- The last piece of a robot arm: it turns a gear unit's output into a standard tool face.
- Tool side: ISO 9409-1-50-4-M6, that is Ø63 outside, a Ø31.5 H7 recess, four M6 threads on a 50 mm circle and a 6 mm H7 pin hole on the same circle.
- Gear side: flat face, Ø60, with a Ø20 pilot bore 3 deep and eight M4 threads, also on a 50 mm circle.
- The tool face may stand at most 12 from the gear's face.
- Peak loads: 73 N m about the axis, 107 N m of bending.
- Tools weigh up to 20 kg and are changed on every rental job.
- The zero position must be visible from the side.
- 150 a year.

Three patterns share one 50 mm circle, so the angles do the work. The M6 threads stand at 45°, the M4 screws 22.5° to each side of them, and the pin at 0°. Neighbours are 9.75 apart, which leaves 2.75 of metal between an M4 counterbore and a thread or the pin.

The flange is 10 thick. The M4 heads are sunk 4.5, half a millimetre below the tool face. Eight of them at about 4 kN each hold 0.1 × 8 × 4,000 × 0.025 = 80 N m by friction, above the 73 N m peak.

Tools come and go on every job, and the M6 threads have only those 10 mm. That decides for 42CrMo4 over aluminium. It is turned from bar with the recess and a 2.5 mm rear spigot, then drilled, tapped, reamed for the pin and blackened. A small drilled dot on the rim marks zero.

The part in CadQuery (millimetres):

```python
"""Tool flange, drawn from its tool face, with z toward the tool; the gear's face lies at z = -10."""

import math
import cadquery as cq

FLANGE_L = 90
FIT = 0.03  # on the radius, off the shaft: spigots in their pilots
LEAD = 0.5  # lead-in chamfers
MARK = (3, 2)  # diameter and depth of the zero marks: at its zero, each axis has two of them in line
DRILL_POINT = 140

WAVE_L = 28
WAVE_PILOT = 10
WAVE_OUTPUT_GRIP = 5.5  # what lies between the screws' heads and the tapped face
WAVE_OUTPUT_CLEAR = (4.5, 8)  # M4: diameters of clearance hole and counterbore

J6_FACE = 52
FLANGE_T, FLANGE_R, FLANGE_RECESS, FLANGE_PIN = FLANGE_L - J6_FACE - WAVE_L, 31.5, (15.75, 6), (6, 14)
POST_SCREW_D = 6
FLANGE_HOLES_R = 25  # all holes in the face lie on this radius

SPIGOT_R, SPIGOT_END = WAVE_PILOT - FIT, -FLANGE_T - 2.5
FLANGE_PROFILE = [
    (0, SPIGOT_END),
    (SPIGOT_R - LEAD, SPIGOT_END),
    (SPIGOT_R, SPIGOT_END + LEAD),
    (SPIGOT_R, -FLANGE_T),
    (FLANGE_R - LEAD, -FLANGE_T),
    (FLANGE_R, -FLANGE_T + LEAD),
    (FLANGE_R, -LEAD),
    (FLANGE_R - LEAD, 0),
    (FLANGE_RECESS[0] + LEAD, 0),
    (FLANGE_RECESS[0], -LEAD),
    (FLANGE_RECESS[0], -FLANGE_RECESS[1]),
    (0, -FLANGE_RECESS[1]),
]

# reamed pin hole, with a lead-in and the drill's point at its end
pin_r, pin_depth, pin_lead = FLANGE_PIN[0] / 2, FLANGE_PIN[1] / 2, 0.3
drill_r, drill_depth = pin_r - 0.1, pin_depth + 1
pin_hole = (
    cq.Workplane("XZ")
    .polyline([
        (0, 0),
        (pin_r + pin_lead, 0),
        (pin_r, -pin_lead),
        (pin_r, -pin_depth),
        (drill_r, -pin_depth),
        (drill_r, -drill_depth),
        (0, -drill_depth - drill_r / math.tan(math.radians(DRILL_POINT / 2))),
    ])
    .close()
    .revolve(360, (0, 0), (0, 1))
    .translate((FLANGE_HOLES_R, 0, 0))
)

flange_mark = (
    cq.Workplane("YZ", origin=(FLANGE_R - MARK[1], 0, 2.5 - FLANGE_T))
    .circle(MARK[0] / 2)
    .extrude(MARK[1] + 1)
)

result = (
    cq.Workplane("XZ")
    .polyline(FLANGE_PROFILE)
    .close()
    .revolve(360, (0, 0), (0, 1))
    .copyWorkplane(cq.Workplane("XY"))
    .polarArray(FLANGE_HOLES_R, 22.5, 360, 8)
    .cboreHole(*WAVE_OUTPUT_CLEAR, FLANGE_T - WAVE_OUTPUT_GRIP)
    .copyWorkplane(cq.Workplane("XY"))
    .polarArray(FLANGE_HOLES_R, 45, 360, 4)
    .hole(POST_SCREW_D)
    .cut(pin_hole)
    .cut(flange_mark)
)
```
